Each powered joint of a walking robot needs a rotor shaft that carries the motor's magnets and drives the wave generator of a 100:1 gear, at up to 3600 rpm and 0.51 Nm. Measured along the axis from the rear bearing's outer face, it carries a 15 × 24 × 5 bearing at 0 to 5 mm, a magnet ring (bore 30, outside 34) at 6 to 16, a second such bearing at 23.5 to 28.5, and the wave generator at 30 to 34.5, whose 14 mm bore has a flat 6.5 mm from the axis. A 10 mm wire tube runs right through the middle at a different speed, an encoder disc turns 3.1 mm behind the datum, the motor's bore is 35 mm, and we need 25 shafts a year.

All the seats must run true to each other, so I turn the shaft from 7075-T6.

- **Bore:** 11 mm, which leaves 0.5 mm around the wire tube. The thinnest wall, under the flat, is still 1 mm, and 0.51 Nm puts only a few MPa into it.
- **Bearing seats:** 15.01 mm, a light press, each against a 17.5 mm shoulder.
- **Magnet seat:** 29.96 mm, so that the ring slides on with room for adhesive. A 32 mm collar, 1 mm thick, sets its position and stays inside the motor's bore.
- **Wave generator seat:** 13.96 mm with a milled flat, so the torque does not rest on the bond alone. It is smaller than the bearing seat, so the front bearing passes over it.
- **Lightening:** ten 4.5 mm holes through the magnet drum take out about 5 g. The gear multiplies rotor inertia by 10,000 at the output, so this is worth drilling. The holes leave 1.1 mm under the magnets.

The model, in build123d:

```python
"""Rotor shaft. z runs along the axis toward the wave generator; the brief's datum, the rear bearing's outer face, lies at z = -21.5."""

import math
from collections import namedtuple
from build123d import *

COARSE = {2: 0.4, 2.5: 0.45, 3: 0.5, 4: 0.7, 5: 0.8, 6: 1, 8: 1.25}
SLIP = 0.04  # comes off a shaft that slides in or is bonded
TIGHT = 0.01  # goes on a shaft under a bearing's inner ring
BREAK = 0.4  # lead-in chamfer
SINK_D = 6.8  # takes ISO 10642 M3
Holes = namedtuple("Holes", "face at d depth kind blind", defaults=("plain", False))


def polar(radius, count, start=0):
    return [(radius * math.cos(a), radius * math.sin(a)) for a in (math.radians(start + 360 * k / count) for k in range(count))]


def above(z):
    return Plane.XY.offset(z)


MAGNET_BORE = 30
MAGNET = (-15.5, -5.5)
ROTOR_BEARING = (15, 24, 5)
REAR_BEARING_Z = -21.5
FRONT_BEARING_Z = 2
JOURNAL = ROTOR_BEARING[0] + TIGHT
SPLINE_Z = 8
SPLINE_T = 5
SPLINE_END = SPLINE_Z + SPLINE_T
WAVE_BORE = 14
WAVE = (8.5, SPLINE_END)
WAVE_FLAT = 6.5
ROTOR_OUTSIDE = [(JOURNAL, REAR_BEARING_Z - 0.3, 0.3), (JOURNAL, REAR_BEARING_Z + ROTOR_BEARING[2]), (17.5, REAR_BEARING_Z + ROTOR_BEARING[2]),
                 (17.5, MAGNET[0]), (MAGNET_BORE - SLIP, MAGNET[0], BREAK), (MAGNET_BORE - SLIP, MAGNET[1]), (32, MAGNET[1]), (32, MAGNET[1] + 1), (17.5, MAGNET[1] + 1),
                 (17.5, FRONT_BEARING_Z), (JOURNAL, FRONT_BEARING_Z), (JOURNAL, WAVE[0]), (WAVE_BORE - SLIP, WAVE[0]), (WAVE_BORE - SLIP, WAVE[1], 0.3)]
ROTOR_INSIDE = [(11, ROTOR_OUTSIDE[0][1]), (11, WAVE[1])]
ROTOR_VENTS = Holes(above(MAGNET[1] + 1), polar(11.6, 10), 4.5, MAGNET[1] + 1 - MAGNET[0])
CUT = Mode.SUBTRACT
POINT_SLOPE = math.tan(math.radians(20))  # of a 140 degree drill


def half_section(outside, inside=None):
    """The corners (radius, z) of a turned piece, with its chamfers."""
    rows = list(outside) + list(inside or [(0, outside[0][1]), (0, outside[-1][1])])[::-1]
    corners = []
    for k, (d, z, *size) in enumerate(rows):
        for other in (rows[k - 1], rows[(k + 1) % len(rows)]) if size else ():
            way = Vector(other[0] / 2 - d / 2, other[1] - z).normalized() * size[0]
            corners.append((d / 2 + way.X, z + way.Y))
        corners += [] if size else [(d / 2, z)]
    return corners


def turned(outside, inside=None):
    with BuildSketch(Plane.XZ) as section:
        Polygon(*half_section(outside, inside), align=None)
    return section.sketch


def tap_drill(d):
    return round((d - COARSE[d]) * 20 + 0.01) / 20


def drilled_depth(holes):
    """A blind thread is drilled two pitches deeper than it is tapped."""
    return holes.depth + (2 * COARSE[holes.d] if holes.blind and holes.kind == "tap" else 0)


def drill(*sets):
    """Cuts sets of holes from the part that is being built."""
    for holes in sets:
        rows = [(holes.d, -holes.depth), (holes.d, 0)]
        if holes.kind == "sink":
            rows = [rows[0], (holes.d, (holes.d - SINK_D) / 2 - 0.04), (SINK_D + 0.08, 0)]
        if holes.blind and holes.kind == "plain":
            rows = [(0.02, -holes.depth - holes.d / 2 * POINT_SLOPE), *rows]
        elif holes.blind:
            core, floor = tap_drill(holes.d), -drilled_depth(holes)
            rows = [(0.02, floor - core / 2 * POINT_SLOPE), (core, floor), (core, -holes.depth), *rows]
        with BuildPart(mode=Mode.PRIVATE) as bit:
            revolve(turned(rows), Axis.Z)
        with Locations(holes.face), Locations(*holes.at):
            add(bit.part, mode=CUT)


def block(x0, x1, y0, y1, z0, z1, mode=Mode.ADD):
    with Locations((x0, y0, z0)):
        Box(x1 - x0, y1 - y0, z1 - z0, align=Align.MIN, mode=mode)


with BuildPart() as shaft:
    revolve(turned(ROTOR_OUTSIDE, ROTOR_INSIDE), Axis.Z)
    block(WAVE_FLAT - SLIP / 2, WAVE_BORE, -WAVE_BORE, WAVE_BORE, *WAVE, mode=CUT)  # the flat that drives the wave generator
    drill(ROTOR_VENTS)

result = shaft.part
```
